The nut body carries up to 13 kN of thrust from three circuits of 4.762 mm balls, on a 25 mm circle with a 7.5 mm right-hand lead, into a slide with a 40 H7 bore and four M5 holes on a 51 mm circle, 30° either side of the horizontal. It must stay within 65 mm long, 72 wide and 52 high, pass a 24 mm shaft, sink the screw heads, take an M6 grease nipple from the side, and hold a 31.35 × 6 mm wiper flush in each end, locked by M3 screws from above, 4 mm from the front face and 3 mm from the rear, with the groove crossing the screws' line 0.375 mm behind the front. Each circuit has a deflector midway between two groove turns, 17.8 × 7.3 mm, slanted 28°, with a 9.3 mm round middle; 10,000 bodies a year come from a shop that can't grind threads.

The ball track must be hard but can't be ground, so I chase it to size in tempered 31CrMoV9 and nitride it, which needs no quench. Only the outside is ground; a 0.3 mm relief behind the flange lets the wheel run out.

Deflectors in one line would need 15 mm steps to keep their pockets apart. Turned 120° each, they step 10 mm, and the body is 59 mm long. The pockets are 18 × 7.5 mm with a 9.5 mm middle, leaving a bond line. Cones ease the groove's edge where balls enter and leave.

The 64 mm flange is cut to 47 mm over two flats for the height limit. It is 11.5 mm thick: 5.7 mm of counterbore for a 5 mm head, and 5.8 mm under it. The 26 mm bore clears the shaft by 1 mm all round. The grease duct runs 7.9 mm behind the front face, just past the 6 mm wiper recess.

The part in CadQuery (millimetres):

```python
"""Nut body. The flange's face lies on z = 0, its upper flat toward +X."""

from math import acos, asin, cos, hypot, pi, radians, sin, tan
import cadquery as cq

LEAD = 7.5
PITCH_R = 25 / 2  # ball centres, ISO 3408 nominal diameter 25
BALL_D = 4.762
ARCH_R, CREST_R = 2.55, 0.8  # chased to form, nitrided and polished, for want of a thread roller or grinder
CONTACT_ANGLE, PRELOAD = 45, 0.002  # the balls are this much oversize and bear on all four flanks: no backlash, about 450 N
SKEW = hypot(1, sin(radians(CONTACT_ANGLE)) * LEAD / (2 * pi * PITCH_R))  # a ball's path is wider in a plane through the axis
ARCH_SHIFT = (ARCH_R - SKEW * (BALL_D - PRELOAD) / 2) * cos(radians(CONTACT_ANGLE))
RUN_OUT = 0.05  # a groove's rounded edge ends this far clear of the land
BARREL_D, NUT_L = 40 - 0.02, 59  # DIN 69051 barrel, 40 g6, for a 40 H7 housing
FLANGE_D, FLANGE_T, FLATS, EDGE = 64, 11.5, 47, 0.3
BOLT_CIRCLE, BOLT_ANGLES = 51, (60, 120, 240, 300)
HEAD_D = 10  # DIN 974 counterbore for ISO 4762 M5
BOLT_D, HEAD_DEPTH = 5.5, 5.7
BORE_D = 26
RELIEF_DEPTH, RELIEF_R, RELIEF_W, RELIEF_RAMP = 0.3, 0.8, 2.5, 1.1  # DIN 509 E 0.8 x 0.3
PORT_D, PORT_DEPTH, PORT_Z = 6, 10, 6.5  # M6 x 1 for a DIN 71412 grease nipple
DUCT_D, DUCT_Z = 2, 7.9  # from the port to the bore behind the wiper
POCKET_L, POCKET_W, POCKET_D = 18, 7.5, 9.5
POCKET_SLANT = 28
POCKET_Z, POCKET_ANGLE = 43.5, 90  # the rearmost pocket
POCKET_FOOT = 9  # a pocket ends this far from the axis, inside the bore
LEAD_IN_D, LEAD_IN_ANGLE, LEAD_IN_Y, LEAD_IN_Z = 8, 60, 6.5, -3  # a cone that sinks the groove's edge at each end of a pocket, where balls enter and leave the deflector
CIRCUITS = 3  # evenly spaced
POCKETS = [(POCKET_Z - k * LEAD * (1 + 1 / CIRCUITS), POCKET_ANGLE - k * 360 / CIRCUITS) for k in range(CIRCUITS)]
NUT_PHASE = (POCKET_Z + LEAD / 2 - LEAD * POCKET_ANGLE / 360) % LEAD
WIPER_D = 31.5
WIPER_W = 6
WIPER_CORNER = 0.5
SCREW_D, SCREW_Z = 3, (4, NUT_L - 3)


def groove_section(land, edge_r):
    """The gothic arch of the nut up to the radius land, its edges rounded by edge_r."""
    centre, mouth = PITCH_R - ARCH_SHIFT, land - RUN_OUT
    # Angles on the upper arc, from its own centre: at the rounded edge and at the root
    edge = acos((mouth + edge_r - centre) / (ARCH_R + edge_r))
    tip = asin(ARCH_SHIFT / ARCH_R)
    (x1, y1), (x2, y2) = [
        (centre + ARCH_R * cos(a), ARCH_R * sin(a) - ARCH_SHIFT) for a in (edge, (edge + tip) / 2)
    ]
    root = (centre + ARCH_R * cos(tip), 0)
    edge_end = (ARCH_R + edge_r) * sin(edge) - ARCH_SHIFT
    half = ARCH_R + edge_r
    return (
        cq.Workplane("XZ")
        .moveTo(mouth - 1, -half)
        .lineTo(mouth - 1, half)
        .lineTo(mouth, half)
        .lineTo(mouth, edge_end)
        .tangentArcPoint((x1, y1), relative=False)
        .threePointArc((x2, y2), root)
        .threePointArc((x2, -y2), (x1, -y1))
        .tangentArcPoint((mouth, -edge_end), relative=False)
        .lineTo(mouth, -half)
        .close()
    )


def thread(section, phase, length):
    """One turn of the section at each lead, from z = 0 to length."""
    turn = section.sweep(cq.Wire.makeHelix(LEAD, LEAD, PITCH_R), isFrenet=True).val()
    starts = [phase + k * LEAD for k in range(-2, int(length / LEAD) + 2)]
    return cq.Workplane("XY").newObject(
        [turn.moved(cq.Location((0, 0, z))) for z in starts if -1.5 * LEAD < z < length + LEAD / 2]
    )


rim, barrel, bore, wiper = FLANGE_D / 2, BARREL_D / 2, BORE_D / 2, WIPER_D / 2
neck, neck_end = barrel - RELIEF_DEPTH, FLANGE_T + RELIEF_W
nut = (
    cq.Workplane("XZ")
    .moveTo(bore, WIPER_W)
    .lineTo(wiper - WIPER_CORNER, WIPER_W)
    .tangentArcPoint((WIPER_CORNER, -WIPER_CORNER))
    .lineTo(wiper, 0)
    .lineTo(rim - EDGE, 0)
    .lineTo(rim, EDGE)
    .lineTo(rim, FLANGE_T - EDGE)
    .lineTo(rim - EDGE, FLANGE_T)
    .lineTo(neck + RELIEF_R, FLANGE_T)
    .tangentArcPoint((-RELIEF_R, RELIEF_R))
    .lineTo(neck, neck_end - RELIEF_RAMP)
    .lineTo(barrel, neck_end)
    .lineTo(barrel, NUT_L - EDGE)
    .lineTo(barrel - EDGE, NUT_L)
    .lineTo(wiper, NUT_L)
    .lineTo(wiper, NUT_L - WIPER_W + WIPER_CORNER)
    .tangentArcPoint((-WIPER_CORNER, -WIPER_CORNER))
    .lineTo(bore, NUT_L - WIPER_W)
    .close()
    .revolve(360, (0, 0, 0), (0, 1, 0))
)
nut = nut.cut(thread(groove_section(bore, CREST_R), NUT_PHASE, NUT_L))

# Flats and bolt holes
nut = nut.intersect(cq.Workplane("XY").box(FLATS, 2 * FLANGE_D, 3 * NUT_L))
bolts = [(BOLT_CIRCLE / 2 * cos(radians(a)), BOLT_CIRCLE / 2 * sin(radians(a))) for a in BOLT_ANGLES]
nut = (
    nut.copyWorkplane(cq.Workplane(cq.Plane((0, 0, 0), (1, 0, 0), (0, 0, -1))))
    .pushPoints(bolts)
    .cboreHole(BOLT_D, HEAD_D, HEAD_DEPTH, FLANGE_T)
    .pushPoints(bolts)
    .cskHole(BOLT_D, HEAD_D + 2 * EDGE, 90, HEAD_DEPTH)
)

# Deflector pockets, with a lead-in to the groove at each end
pocket = (
    cq.Workplane("YZ", origin=(POCKET_FOOT, 0, 0))
    .slot2D(POCKET_L, POCKET_W, -POCKET_SLANT)
    .extrude(barrel)
    .moveTo(0, 0)
    .circle(POCKET_D / 2)
    .extrude(barrel)
)
lead_ins = cq.Workplane("XY").newObject(
    [
        cq.Solid.makeCone(
            LEAD_IN_D / 2,
            0,
            LEAD_IN_D / 2 * tan(radians(LEAD_IN_ANGLE)),
            cq.Vector(POCKET_FOOT, way * LEAD_IN_Y, way * LEAD_IN_Z),
            cq.Vector(1, 0, 0),
        )
        for way in (1, -1)
    ]
)
for z, angle in POCKETS:
    for tool in (pocket, lead_ins):
        nut = nut.cut(tool.rotate((0, 0, 0), (0, 0, 1), angle).translate((0, 0, z)))

# Wiper screw holes
for x, z in zip((FLATS / 2, barrel), SCREW_Z):
    nut = nut.copyWorkplane(cq.Workplane("YZ", origin=(x, 0, z))).cskHole(
        SCREW_D, SCREW_D + EDGE, 90, FLATS / 2 - bore
    )

# Grease port and duct
nut = nut.copyWorkplane(cq.Workplane("XZ", origin=(0, -rim, PORT_Z))).hole(PORT_D, PORT_DEPTH)
nut = nut.copyWorkplane(cq.Workplane("XZ", origin=(0, -rim, DUCT_Z))).hole(DUCT_D, rim)

result = nut
```
